The lid of a vehicle battery needs a seal against rain, dust and washing. Five a year.

- The case ends in a flat steel rim, 502 × 1252 mm outside, with an opening of 444 × 1190.
- The lid is a flat 2 mm steel sheet of the same outline.
- 22 screws with 8 mm shoulders stand on a line 11 mm inside the outer edge: eight on each long side and three on each end, 160 mm apart.
- The shoulders stop the lid 2 mm above the rim.
- The screw holes are not sealed, so water can reach them. It must not get past them into the case.
- The lid comes off for service.

With a 2 mm lid and screws 160 mm apart, a hard seal would bow the sheet up between them. I use soft EPDM foam with closed cells, 3 mm thick. The shoulders leave 2 mm, so it is squeezed by a third wherever the lid sits, and nobody can overtighten it. Foam with open cells would still let water soak through at that squeeze.

It is one closed frame with the rim's outline and opening. Strips would be cheaper in foam, but each corner joint could leak. The screws pass through 10 mm holes, 1 mm clear round their shoulders. Inside the holes an unbroken band remains, 13 mm wide along the sides and 15 at the ends, and that band does the sealing.

For five a year a cutting die isn't worth making, so the frame is laser-cut from sheet. It lies loose on the rim and is replaced when it has taken a set.

The model, in build123d:

```python
"""Pack gasket."""

from build123d import *

PACK_Y = (-1400, -200)
PACK_HALF = 225
PACK_Z = (395, 787)
PACK_T = 3
PACK_LIP = 26
END_T = 6
LID_PITCH = 160
LID_INSET = 11
GASKET_T = 3
COVER_HOLE = 10


def pierce(diameter, points):
    """In a sketch: round holes."""
    with Locations(*points):
        Circle(diameter / 2, mode=Mode.SUBTRACT)


PACK_L = PACK_Y[1] - PACK_Y[0]
PACK_H = PACK_Z[1] - PACK_Z[0]
LID_SIZE = (2 * (PACK_HALF + PACK_LIP), PACK_L + 2 * PACK_LIP)
LID_BOLTS = ([(way * (LID_SIZE[0] / 2 - LID_INSET), LID_PITCH * (k - 3.5)) for way in (-1, 1) for k in range(8)]
             + [(LID_PITCH * k, way * (LID_SIZE[1] / 2 - LID_INSET)) for way in (-1, 1) for k in (-1, 0, 1)])
PACK_ROOM = (2 * (PACK_HALF - PACK_T), PACK_H - PACK_T)
thickness = GASKET_T
hole = COVER_HOLE
opening = True

with BuildPart() as cover:
    with BuildSketch():
        RectangleRounded(*LID_SIZE, 10)
        if opening:
            RectangleRounded(PACK_ROOM[0], PACK_L - 2 * END_T + 2, 6, mode=Mode.SUBTRACT)
        pierce(hole, LID_BOLTS)
    extrude(amount=thickness)

result = cover.part
```
